A wafer robot travels in a wheeled stand with its arms folded and locked. This part protects the arms from knocks and dust. Datum: the middle of the stand, with z = 0 on the tops of four support ears.

- Rests on the ears, which have M5 threads at (±167, ±240). Opened by hand, without tools.
- The arms reach x ±215 and y ±265 but leave the corners free, and lie from z = -11.6 down to -145. Only the nut of their upright transport pin, 20 mm across at (0, 143), rises higher, to z = -1.5. The cover keeps this pin in.
- Four guide blocks are fixed inside the long walls. Their backs lie at x = ±219.5; each takes two M4 fixings at y = ±249, z = -25.5 and -125.5.
- Outside at most 500 x 600 mm.
- One person lifts it off, straight up. It carries only its own weight.
- Wiped with alcohol; no paint that could flake.
- 150 a year.

The guide blocks fix the inside width at 439 mm, so the folded arms have little more than 4 mm on each side and the walls must be straight. I fold the cover from one 1.5 mm sheet of 304, which needs no paint. Outside it is 442 x 544 x 150 mm, and its rim ends 3.5 mm below the arms. The roof lies 1.5 mm above the transport pin's nut, so the pin cannot climb out.

At 150 a year, laser and press brake need no special tool. The long sides are folded first and the ends close over them, leaving a 0.5 mm seam at each corner that I do not weld. At the roof each seam ends in an open notch, 3 mm square, where the bends meet; it lies outside the arms. The area is about 0.54 m², so the sheet weighs 0.54 x 0.0015 x 7900 = 6.4 kg, which one person can lift.

Four 7 mm holes take the ferrules of captive thumb screws, so no screw can drop on to the arms. Eight 4 mm holes take clinch studs for the guide blocks. These holes are drilled and reamed last, after folding.

CAD program (OpenSCAD, mm):

```openscad
// Arm cover. Folded from one sheet; the corners close to a narrow seam.
// Here z = 0 is the top of the roof, 1.5 mm above the tops of the ears.

$fn = 96;
eps = 0.01;

SIDES = [-1, 1];

COVER_W = 442;
COVER_H = 150;
COVER_T = 1.5;
Z_COVER = 822.5;
COVER_D = 544;
COVER_SEAM = 0.5;
RUNNER_X = COVER_W / 2 - COVER_T;
RUNNER_Y = 249;
Z_RUNNER = Z_COVER - COVER_H + 73;
RUNNER_STUDS = [-50, 50];  // along the height of the cover
CLINCH_STUD = [4, 16];
KNOB_X = 167;
KNOB_Y = 240;
FERRULE_HOLE = 7;

t = COVER_T;
x = COVER_W / 2;
y = COVER_D / 2;
h = COVER_H;

// An upright outline from bottom to top, with its two top corners rounded.
module hood(half, bottom, top, radius) {
    hull() {
        for (i = SIDES)
            translate([i * (half - radius), top - radius])
                circle(radius);
        translate([-half, bottom])
            square([2 * half, 1]);
    }
}

// A sheet bent down along two sides, length each way from the middle.
module channel(half, length) {
    linear_extrude(height = 2 * length, center = true)
        difference() {
            hood(half, -h, 0, 2 * t);
            hood(half - t, -h - eps, -t, t);
        }
}

module folded_sheet() {
    rotate([90, 0, 90])
        channel(y, x - 2 * t);
    rotate([90, 0, 0])
        channel(x, y - 2 * t);

    // The walls run on to the corners below the bends.
    for (j = SIDES)
        translate([0, j * (y - t / 2), -h / 2 - t])
            cube([COVER_W, t, h - 2 * t], center = true);
    for (i = SIDES)
        translate([i * (x - t / 2), 0, -h / 2 - t])
            cube([t, COVER_D - 2 * (t + COVER_SEAM), h - 2 * t], center = true);
}

module drill(d) {
    cylinder(d = d, h = t + 2 * eps, center = true);
}

difference() {
    folded_sheet();

    for (i = SIDES, j = SIDES) {
        translate([i * KNOB_X, j * KNOB_Y, -t / 2])
            drill(FERRULE_HOLE);

        for (stud = RUNNER_STUDS)
            translate([i * (RUNNER_X + t / 2), j * RUNNER_Y, Z_RUNNER - Z_COVER + stud])
                rotate([0, 90, 0])
                    drill(CLINCH_STUD[0]);
    }
}
```
